A small gearmotor opens the bay door of an indoor robot through a toothed plastic sector. This is the gear on the motor's shaft.
1. Sector: acetal, module 1, 20° pressure angle, 300 teeth to the full circle, 8 mm wide. The axes lie 161.25 mm apart.
2. Heights, from the sector's underside: its teeth reach up to 8 mm; the motor's mounting plate begins at 18 mm; the shaft ends at 2 mm. The door's arm, on which the sector lies, sweeps under the gear; its screws reach up to 0.2 mm.
3. Shaft: 6 mm, with a flat that leaves 5.5 mm, from its end up to 17 mm.
4. The motor gives 85 rpm; the door should turn at about 37° a second.
5. Torque at the gear: 0.25 N m, up to 0.44 N m when the door is blocked.
6. It must come off the shaft with a hand tool, and run without grease.
7. 2,000 a year.

85 rpm is 510° a second, so the door needs a ratio near 13.8. With 22 teeth it is 300 / 22 = 13.6, and the nominal distance is 161 mm; the extra 0.25 mm, with slightly thinned teeth, gives play for a moulded sector.

Brass C360 runs well on acetal without grease, and it turns and hobs easily. At 0.44 N m the tooth force is 0.44 / 0.011 = 40 N. Over 7 mm of shared width that is about 40 / (7 × 1 × 0.33) = 17 MPa, so strength isn't the problem.

The teeth are 9 mm wide. Above them stands a 15 mm hub, smaller than the 19.5 mm root circle, so the hob runs out freely. The whole gear is 16 mm long. Set 1 mm above the sector's underside, it clears the plate by 1 mm and the arm's screws by 0.8 mm. An M3 set screw through the hub, 12.5 mm from the toothed end, presses on the shaft's flat; the hub's wall gives it 4.5 mm of thread.

CAD program (build123d, mm):

```python
"""Door pinion. Its toothed end lies on z = 0, which is 1 mm above the sector's underside."""

import math
from build123d import *

MODULE = 1
PINION_TEETH = 22
BACKLASH = 0.15
TOOTH_W = 8
PINION_HUB = (15, 16)
SET_SCREW_Z = 12.5
MOTOR_SHAFT = 6
UP = (Align.CENTER, Align.CENTER, Align.MIN)


def frontal(y):
    """An upright plane at y that faces -y; its x and y are the gear's x and z."""
    return Plane.XZ.offset(-y)


def holes(table):
    """A sketch of circles from {diameter: centres}. Diameters of 3, 4, 5 and 6 are tapped."""
    with BuildSketch() as circles:
        for d, centres in table.items():
            with Locations(centres):
                Circle(d / 2)
    return circles.sketch


def tooth_flanks(teeth, numbers):
    """For each tooth number, both involute flanks as three points each, counterclockwise; tooth 0 lies on +x."""
    pitch = MODULE * teeth / 2
    base, involute = pitch * math.cos(math.radians(20)), lambda a: math.tan(a) - a
    half = lambda r: (math.pi * MODULE / 2 - BACKLASH / 2) / (2 * pitch) + involute(math.radians(20)) - involute(math.acos(min(base / r, 1)))
    radii = (max(base, pitch - 1.25 * MODULE), pitch, pitch + MODULE)
    at = lambda r, a: (r * math.cos(a), r * math.sin(a))
    return [[at(r, 2 * math.pi * k / teeth + side * half(r)) for r in radii[::-side]] for k in numbers for side in (-1, 1)]


flanks, root = tooth_flanks(PINION_TEETH, range(PINION_TEETH)), MODULE * (PINION_TEETH / 2 - 1.25)
with BuildPart() as pinion:
    with BuildSketch():
        with BuildLine():
            for k, (flank, following) in enumerate(zip(flanks, flanks[1:] + flanks[:1])):
                ThreePointArc(*flank)
                Polyline(flank[-1], *(Vector(p).normalized() * root for p in (flank[-1], following[0]) if k % 2), following[0])
        make_face()
    extrude(amount=TOOTH_W + 1)
    Cylinder(PINION_HUB[0] / 2, PINION_HUB[1], align=UP)
    Hole(MOTOR_SHAFT / 2)
    extrude(frontal(0) * holes({3: [(0, SET_SCREW_Z)]}), PINION_HUB[0], mode=Mode.SUBTRACT)

result = pinion.part
```
